- The foot on which a toy robot spins. A soft pad under it grips the floor while the robot turns above.
- Heights are from the floor, on the vertical shaft's axis.
- Shaft: 3 mm, with a collar 5 mm across from 21.2 to 22.2 mm that stands on this part. The robot's belly starts at 22.8 mm.
- A clutch on the shaft has its hub's top at 12 mm. Three sprung noses, 120 degrees apart, reach 9.9 mm radius between 14 and 16.5 mm; their fingers lie within 8.9 mm. They must drive this part and click past at about 0.05 N m.
- Pad: 38.4 mm across, top at 2 mm, with a soft lip 3 mm high and 36 mm across at its foot.
- Press from above: 110 N.
- 200,000 a year are needed.

A hollow ABS cone can be moulded in one shot with its bearing and its clutch track. The wall is 1.8 mm at the rim, and the 35.4 mm opening squeezes the pad's lip.

The hub runs loose on the shaft with a 3.1 mm bore, from 12.2 to 21.2 mm. It is held between collar and clutch with 0.2 mm of play. The collar sits in a recess, flush with the top, so nothing reaches toward the belly. Under 110 N its ring of contact, 7.7 mm², carries 14 MPa.

Inside stand 15 ribs with their edges at 9.3 mm radius, so each nose reaches 0.6 mm between them. Fifteen divides by three, so all three noses engage together and share the load. The ribs run up to the roof and draw off the core with the rest.

The part in build123d (millimetres):

```python
"""Pedestal cone. It runs loose on its shaft, under the collar; ribs inside take the noses of the clutch."""

from build123d import *

RUN = 0.15
END_PLAY = 0.2
CONE = [(19.5, 2), (19.2, 8), (14, 17), (8.5, 22.2)]
CONE_WALL = 1.8
BAND_R = 19.35
BAND_H = 3.4
CLUTCH_Z = (3.2, 12)
NOSE_Z = (14, 15.5, 16.5)
CONE_RIBS, CONE_RIB_R, CONE_RIB_T, COLLAR_D, COLLAR_T = 15, 9.3, 1.1, 5, 1
SPIN_SHAFT_D = 3


def level_outline(points, z):
    """A closed outline at height z, from its corners on one side of the x axis."""
    return Wire.make_polygon([(x, y, z) for x, y in points] + [(x, -y, z) for x, y in points[::-1]])


top, hub, bore, recess = CONE[-1][1], CLUTCH_Z[1] + END_PLAY, SPIN_SHAFT_D / 2 + 0.05, COLLAR_D / 2 + RUN
inner = [(r - CONE_WALL * k, min(z, top - CONE_WALL)) for (r, z), k in zip(CONE, (1, 1, 1.2, 0.5))]
flank = Edge.make_bezier(*CONE)
flank = flank.trim(BAND_H / flank.length, 1)
r, half = CONE_RIB_R, CONE_RIB_T / 2
rib = Solid.make_loft([level_outline([(r, half), (r + 4.7, half)], NOSE_Z[0] - 0.2),
                       level_outline([(r - 0.06, half + 0.06), (r + 0.3, half + 0.06)], top - 2.2)], ruled=True)
with BuildPart() as cone:
    with BuildSketch(Plane.XZ):
        with BuildLine():
            Polyline(inner[0], CONE[0], (BAND_R, (flank @ 0).Y), flank @ 0)
            add(flank)
            Polyline(CONE[-1], (recess, top), (recess, top - COLLAR_T), (bore + 0.4, top - COLLAR_T), (bore + 0.09, top - COLLAR_T - 0.4),
                     (bore, hub), (3.7, hub), (3.85, top - CONE_WALL), inner[-1])
            Bezier(*inner[::-1])
        make_face()
    revolve(axis=Axis.Z)
    add([rib.rotate(Axis.Z, 360 * (k + 0.5) / CONE_RIBS) for k in range(CONE_RIBS)])

result = cone.part
```
